The needle bar carries a small head with four needles and runs up and down in two bushes, up to 4,200 times a minute.

Heights are from the top face of the needle head at mid stroke. The bushes have 6 mm bores and stand at 20 to 36 mm and at 109 to 119 mm. A driving clamp grips the bar at 64 mm with one M4 set screw. From here the bar moves 16.4 mm up and 13.8 mm down. A closed cap above ends at 162.7 mm. The head has an M4 thread, 7 mm deep, in its top face.

The head and needles weigh 10 g, and piercing pushes back with up to 40 N. The fitter sets needle height and direction at the clamp. The bushes are oil-soaked and get no other oil. Build quantity is 300 a year.

The bar must stay in its upper bush at the bottom of the stroke and miss the cap at the top. A body 143 mm long does both: its end stops 10 mm above the bush when down and about 3 mm below the cap when up.

I turn it from 42CrMo4, then harden and grind it to 5.97 mm, which gives 0.03 mm of play in the bushes. A hard, smooth surface suits dry running and resists the set screw's bite. The bar has no flat, so the clamp can hold it at any height and angle.

The lower end is threaded M4 for 5.5 mm, with a relief so that the shoulder seats on the head. Piercing loads press on that shoulder. Only inertia pulls on the thread: 10 g at 2,900 m/s² is 29 N, or 4 MPa in the 3.1 mm relief.

CAD program (CadQuery, mm):

```python
"""Needle bar."""

import math
import cadquery as cq

PLAY = 0.03


def thread_end(d, pitch, root, tip, relief=None):
    """The profile of a male thread from its shoulder to its tip: relief, thread and chamfer."""
    s, relief = math.copysign(1, tip - root), relief or 1.6 * pitch
    return [(d / 2 - 0.65 * pitch, root), (d / 2 - 0.65 * pitch, root + s * relief), (d / 2, root + s * relief), (d / 2, tip - s * 0.6 * pitch), (d / 2 - 0.6 * pitch, tip)]


result = (
    cq.Workplane("XZ")
    .polyline([(0, -5.5), *thread_end(4, 0.7, 0, -5.5)[::-1], (3 - PLAY / 2, 0), (3 - PLAY / 2, 143), (0, 143)])
    .close()
    .revolve(360, (0, 0, 0), (0, 1, 0))
)
```
